- Hangs a drone's engine and generator from rubber isolators. Datum: midpoint of the four main isolators; x right as seen from the front of the drone, y aft, z up, mm.
- Isolators below it, 15 mm across, M4 threads: (±100,±32). A fifth, at the same height, carries the silencer: (-64.3,66.1).
- Engine foot below it, M4 threads: (-1,±18) and (27,±18).
- The crankshaft's axis runs along x, 45 mm under the cradle's underside. Round it turns the generator, radius 46, from x -71 to -38. The fan housing and the engine's backplate that it is screwed to, radius 48, fill x 39.5 to 76.
- The satellite receiver's mast rises past the end of the front bar. It fills x -132 to -112 and y -40 to -10.
- The hanging set weighs about 3 kg; allow 3 g, and shake up to 11,000 rpm.
- 100 a year, with no money for tools.

Generator and fan housing rise 1 mm and 3 mm above the cradle's underside, so a full plate would hit both. An H leaves them room. Its spine, 40 mm wide, passes between them over the engine's foot. Its two bars are 14 mm wide and run to the isolators. Their inner edges lie 25 mm from the crankshaft's plane, where the generator has dropped 6 mm below the plate and the housing 4 mm.

At 3 g each isolator carries about 22 N. Over 93 mm to the spine that bends a bar with 2 N m. At 4 mm thick the stress is 2,050 / (14 × 4² / 6) = 55 MPa.

Everything lies in one plane, so it is a single laser cut in 6061-T6 with nine 4.5 mm holes. A tapered tail on the rear bar reaches the fifth isolator. Corners between bars and spine have a radius of 8 mm against the shake, and a slot in the spine saves 5 g.

The model, in CadQuery:

```python
"""Engine cradle."""

import cadquery as cq

CLEAR = {2: 2.4, 3: 3.4, 4: 4.5, 5: 5.5}
ENGINE_AT = (13, 240, -8)
CASE_BOLTS = (14, 18)
CRADLE_T = 4
ISOLATORS_AT = (100, 32)
PORT_AT = (5, -31, -52)
PORT_YAW = 18
HEADER_OUT = 66
HEADER_R = 33
HEADER_TURN = 170
HEADER_BACK = 40
HEADER_ROLL = -53
CONE_L = 58
CONE_GAP = 2
NECK_L = 30
ELBOW_L = 30
MITRE = 17
CAN_ROLL = -31
STAY_AT = 68
ENGINE = cq.Location(ENGINE_AT)
PORT = cq.Location(PORT_AT, (0, 0, 1), PORT_YAW) * cq.Location((0, 0, 0), (1, 0, 0), 90)  # on the engine; z runs out with the gas
HEADER = ENGINE * PORT * cq.Location((0, 0, 0), (0, 0, 1), HEADER_ROLL - 90)  # it bends toward x
COUPLER = HEADER * cq.Location((HEADER_R, 0, HEADER_OUT), (0, 1, 0), HEADER_TURN) * cq.Location((-HEADER_R, 0, HEADER_BACK))
CONE = COUPLER * cq.Location((0, 0, CONE_GAP))
NECK = CONE * cq.Location((0, 0, CONE_L), (0, 0, 1), CAN_ROLL)
ELBOW = NECK * cq.Location((0, 0, NECK_L), (0, 1, 0), 2 * MITRE)
CAN = ELBOW * cq.Location((0, 0, ELBOW_L), (0, 1, 0), 2 * MITRE)
STAY_FOOT = (CAN * cq.Location((0, 0, STAY_AT))).toTuple()[0]


def corners(x, y):
    return [(a * x, b * y) for a in (-1, 1) for b in (-1, 1)]


def plate(points, height):
    """A polygonal plate whose corners are rounded by each point's own third value."""
    body = cq.Workplane("XY").polyline([p[:2] for p in points]).close().extrude(height)
    for x, y, r in points:
        body = body.edges("|Z").edges(cq.selectors.NearestToPointSelector((x, y, height / 2))).fillet(r)
    return body


def make_engine_cradle():
    """An H that passes between the generator and the fan; its tail carries the silencer."""
    (x, y), spine = ISOLATORS_AT, ENGINE_AT[0]
    stay_x, stay_y = STAY_FOOT[0], STAY_FOOT[1] - ENGINE_AT[1]
    front = [(spine - 20, 7 - y, 8), (-x - 8, 7 - y, 6), (-x - 8, -7 - y, 6), (x + 8, -7 - y, 6), (x + 8, 7 - y, 6), (spine + 20, 7 - y, 8)]
    rear = [(spine + 20, y - 7, 8), (x + 8, y - 7, 6), (x + 8, y + 7, 6), (stay_x + 16, y + 7, 6), (stay_x + 6, stay_y + 6, 5), (stay_x - 6, stay_y + 6, 5), (stay_x - 16, y + 7, 6), (-x - 8, y + 7, 6), (-x - 8, y - 7, 6), (spine - 20, y - 7, 8)]
    bolts = corners(x, y) + [(spine + a, b) for a, b in corners(*CASE_BOLTS)] + [(stay_x, stay_y)]
    window = cq.Workplane("XY").center(spine, 0).slot2D(36, 14, 90).extrude(CRADLE_T)
    holes = cq.Workplane("XY").pushPoints(bolts).circle(CLEAR[4] / 2).extrude(CRADLE_T)
    return plate(front + rear, CRADLE_T).cut(window).cut(holes)


result = make_engine_cradle()
```
